- Axle for the roller that guides a forestry winch's rope as it leaves the drum. The pin stands still; the roller turns.
- Datum: the outer face of the right winch plate.
- Two 8 mm plates with 16 mm holes carry it. The far plate's outer face is at 146 mm.
- The roller turns on two bronze bushes, bore 16 mm, from 8.5 to 30.5 mm and from 115.5 to 137.5 mm. The room between them holds grease.
- Only the right end can be reached with a grease gun.
- With 8.8 kN in the rope, the roller is pressed with 2.7 kN, at worst all on one bush.
- Must come out with hand tools. Mud and wet rope. 100 a year.

At worst 2.7 kN acts about 16 mm from a plate's middle, which bends the pin with some 39 Nm. At 15.9 mm diameter that is about 100 MPa, comfortable for 42CrMo4.

It is turned from bar. A 24 mm head, 4 mm thick, stops it on the right plate. On the left a groove for a 12 mm clip starts at 146.8 mm, which leaves 0.8 mm for paint and plate tolerance. The tip is chamfered to find the far hole.

Grease enters through an M6 nipple in the head. A 5 mm bore leads to a 3 mm cross hole 36 mm along, just past the first bush. It therefore opens into the grease room and isn't covered by bronze. The zinc coat keeps the pin from rusting into its holes.

The part in CadQuery (millimetres):

```python
"""Fairlead pin."""

import cadquery as cq

PITCHES = {5: 0.8, 6: 1, 8: 1.25, 10: 1.5, 12: 1.75, 16: 2}
PIN, SMALL_PIN, PIN_PLAY, CLIP_PLAY = 16, 10, 0.1, 0.8  # a pin is 0.8 longer under its clip than the welded and coated fork that it crosses
CLIPS = {PIN: (12, 23, 1.3), SMALL_PIN: (7, 14, 0.9)}  # DIN 6799: groove, outside, thickness
NIPPLE = 6
GREASE_WAY = 3
WINCH_PLATES_Y = (-70, 68)
DRUM_GRIP = WINCH_PLATES_Y[1] - WINCH_PLATES_Y[0] + 8 + CLIP_PLAY


def pin_tip(d, grip):
    return grip + CLIPS[d][2] + 3.5


def clip_pin(d, grip, way):
    """way: the grease comes out this far under the head; it is fed from the head."""
    groove, _, thick = CLIPS[d]
    shank, tip, head = d - PIN_PLAY, pin_tip(d, grip), -4

    # The far end of a pin: a groove for its clip, and a lead-in.
    part = (
        cq.Workplane("XZ")
        .polyline([
            (0, head),
            (d * 1.5 / 2, head),
            (d * 1.5 / 2, 0),
            (shank / 2, 0),
            (shank / 2, grip),
            (groove / 2, grip),
            (groove / 2, grip + thick + 0.05),
            (shank / 2, grip + thick + 0.05),
            (shank / 2, tip),
            (0, tip),
        ])
        .close()
        .revolve(360, (0, 0), (0, 1))
        .faces("<Z").edges().chamfer(1)
        .faces(">Z").edges().chamfer(1)
    )

    # A blind hole that ends in the drill's point.
    core = NIPPLE - PITCHES[NIPPLE]
    depth = way - head + GREASE_WAY
    drilled = (
        cq.Workplane("XZ", origin=(0, 0, head))
        .polyline([(0, 0), (core / 2, 0), (core / 2, depth), (0, depth + 0.3 * core)])
        .close()
        .revolve(360, (0, 0), (0, 1))
    )
    thread = cq.Workplane("XY", origin=(0, 0, head)).circle(NIPPLE / 2).extrude(8)
    outlet = cq.Workplane("XZ").center(0, way).circle(GREASE_WAY / 2).extrude(d, both=True)

    return part.cut(drilled).cut(thread).cut(outlet)


result = clip_pin(PIN, DRUM_GRIP, 36)
```
